A levelling link on a robot's turret swings in a fork, on a pin that goes in from one side. Measured from the floor of a recess in that side's cheek, 90 mm across and 8 deep, a 50 mm bore runs through the cheeks from 0 to 56 and from 138 to 185 mm; the inner ring of the link's roller bearing, 40 mm in the bore, lies from 71.5 to 109.5, and a loose bush, 40 inside and 50 outside, from there to 169.5. An end plate 46 mm across, with a hole for an M10 screw, bears on the bush's far end. The link rocks through 130° under 5 kN either way, its inner ring must be clamped endwise so that it can't creep, and dusty plants take 300 of these pins a year.

The pin has to pass through a 40 mm ring, yet fill a 50 mm bore on the side where it enters. So it is stepped: a neck of 49.96 mm, 71.5 long, then 39.96 mm to the end. The step is also the shoulder against which the ring is clamped. An M10 thread in the end takes the screw that draws bush and ring up to it. The pin is 169 long, 0.5 short of the bush's end, so that the clamping force can't be lost on the pin itself.

A flange of 88 by 10 mm sits in the recess; six M6 screws on a 70 mm circle stop it from turning.

Across the 82 mm slot, 5 kN bends the pin with 5,000 × 82 / 4 = 102 N m, or 16 MPa in the 40 mm section. It is turned from heat-treated 42CrMo4 and ground where it fits.

The part in FreeCAD (millimetres):

```python
"""Fork pin. z = 0 is the floor of the recess, on which the flange sits; the pin runs from there towards -z."""

import math
import FreeCAD as App
import Part
from FreeCAD import Vector


def polar(r, angle, centre=(0, 0)):
    return (centre[0] + r * math.cos(math.radians(angle)), centre[1] + r * math.sin(math.radians(angle)))


def circle_of(d, count, start=0, centre=(0, 0)):
    return [polar(d / 2, start + 360 * k / count, centre) for k in range(count)]


LINK_Y = 205
PITCH = {3: 0.5, 4: 0.7, 5: 0.8, 6: 1, 8: 1.25, 10: 1.5, 12: 1.75, 16: 2, 20: 2.5}
CLEAR = {3: 3.4, 4: 4.5, 5: 5.5, 6: 6.6, 8: 9, 10: 11, 12: 13.5, 16: 17.5, 20: 22}
SINK = {5: 10, 6: 11, 8: 15, 10: 18, 12: 20, 16: 26, 20: 33}
PLAY = 0.04  # off the shaft of a locating fit
PIN_D = 40
EYE_W = 60
EYE_LIP = 10
EYE_GAP = 5
EYE_BEARING, EYE_RING_W = (PIN_D, 68, 38), 37  # NNF 5008, sealed, and the width of its outer ring
PIN_FLANGE_D, PIN_FLANGE_T, PIN_HOLES = 88, 10, circle_of(70, 6)
FORK_BORE = 50
FORK_BUSH_L = 60
FORK_RECESS = 8
LUG_Y = (112, 305)


def turned(profile):
    """A body of revolution about z, from the points (r, z) of its half section."""
    points = [Vector(r, 0, z) for r, z in profile]
    face = Part.Face(Part.makePolygon(points + points[:1]))
    return face.revolve(Vector(0, 0, 0), Vector(0, 0, 1), 360)


def point_of(d):
    return d / 2 / math.tan(math.radians(70))


def tap_drill(size):
    return round(size - PITCH[size], 1)


def tapped(z, size, depth):
    """A tapped hole on the axis, going up from z."""
    core, floor = tap_drill(size) / 2, depth + 3 * PITCH[size]
    return turned([(0, z), (size / 2, z), (size / 2, z + depth), (core, z + depth), (core, z + floor), (0, z + floor + point_of(2 * core))])


def counterbored(z, size, grip, above):
    """A hole for a cap screw whose head bears on the face at z."""
    sink, clear = SINK[size] / 2, CLEAR[size] / 2
    return turned([(0, z - grip - point_of(2 * clear)), (clear, z - grip), (clear, z), (sink, z), (sink, z + above), (0, z + above)])


REAR_PRONG = LINK_Y + EYE_W / 2 + EYE_GAP
PIN_R = (PIN_D - PLAY) / 2
RING_SETBACK = (EYE_BEARING[2] - EYE_RING_W) / 2
COLLAR_L = EYE_GAP + EYE_LIP - RING_SETBACK
FORK_NECK_R = (FORK_BORE - PLAY) / 2


def flanged_pin(length, neck, neck_r):
    flange_r = PIN_FLANGE_D / 2
    pin = turned([
        (0, -length),
        (PIN_R - 1, -length), (PIN_R, -length + 1),
        (PIN_R, -neck),
        (neck_r - 0.5, -neck), (neck_r, -neck + 0.5),
        (neck_r, 0),
        (flange_r, 0),
        (flange_r, PIN_FLANGE_T - 1), (flange_r - 1, PIN_FLANGE_T),
        (0, PIN_FLANGE_T),
    ])
    hole = counterbored(PIN_FLANGE_T - 6.5, 6, PIN_FLANGE_T - 5, 7)
    for x, y in PIN_HOLES:
        pin = pin.cut(hole.translated(Vector(x, y, 0)))
    return pin.cut(tapped(-length, 10, 23))


neck = LUG_Y[1] - FORK_RECESS - REAR_PRONG + COLLAR_L

result = flanged_pin(neck + EYE_BEARING[2] + FORK_BUSH_L - 0.5, neck, FORK_NECK_R)
Part.show(result)
```
